On each side of a crawler mower's front wheel, an M10 bolt holds the axle to the track beam. The axle must slide along the beam to tension the track, and then be locked. This part guides the bolt and passes the tensioner's push to it.

From the beam's inner face outward: the beam's cheek is 4 mm thick with a 17 mm wide slot. Flat against it lies the tensioner's eye, 8 mm thick with a 17 mm hole. Then comes a 30 mm washer under the bolt's head. The bolt screws into the axle's end and draws it against the cheek's inner face, with a 25 mm wide spacer between them. Tightening the bolt must clamp eye and cheek firmly.

The push is at most 2 kN. Movement is by hand, a few times a season, in mud and water. We need 1,600 a year.

Eye and cheek together are 12 mm thick. If the bush were that long or longer, the bolt would clamp it and leave the eye loose. Hot-rolled steel of 4 mm and 8 mm may come about 0.2 mm and 0.3 mm thin; eye and cheek are then only 11.5 mm thick, and the bolt would clamp even a bush of 11.6 mm. The bush is therefore 11 mm long, 0.5 mm less than the thinnest eye and cheek, so that the washer always lands on the eye.

The outside is 16.7 mm, which leaves 0.3 mm of play in the slot and in the eye, enough to slide with dirt and plating about. The bore is 10.2 mm on the M10 bolt. At a length of 11 mm, at least 7 mm of the bush lies in the eye. At 2 kN the pressure there is 2,000 / (16.7 × 7) = 17 MPa, so plain S235 is hard enough.

It is turned from bar in one chucking: drill, face, chamfer both ends by 0.3 mm, part off. Zinc plating keeps it from rusting fast in the slot between adjustments.

The part in build123d (millimetres):

```python
"""Slide bush. Guides the idler's bolt in the beam's slot."""

from build123d import *

LOW = (Align.CENTER, Align.CENTER, Align.MIN)
BEAM_T = 4
SLOT_W = 17
EYE_T = 8
BUSH_BORE = 10.2
SLIDE_BUSH_L = BEAM_T + EYE_T - 1  # stays shorter than eye and cheek when their sheets come thin
SLIDE_BUSH_D = SLOT_W - 0.3
outside = SLIDE_BUSH_D
bore = BUSH_BORE
length = SLIDE_BUSH_L
edge = 0.3

with BuildPart() as piece:
    Cylinder(outside / 2, length, align=LOW)
    Cylinder(bore / 2, length, align=LOW, mode=Mode.SUBTRACT)
    chamfer(piece.edges().filter_by(GeomType.CIRCLE), edge)

result = piece.part
```
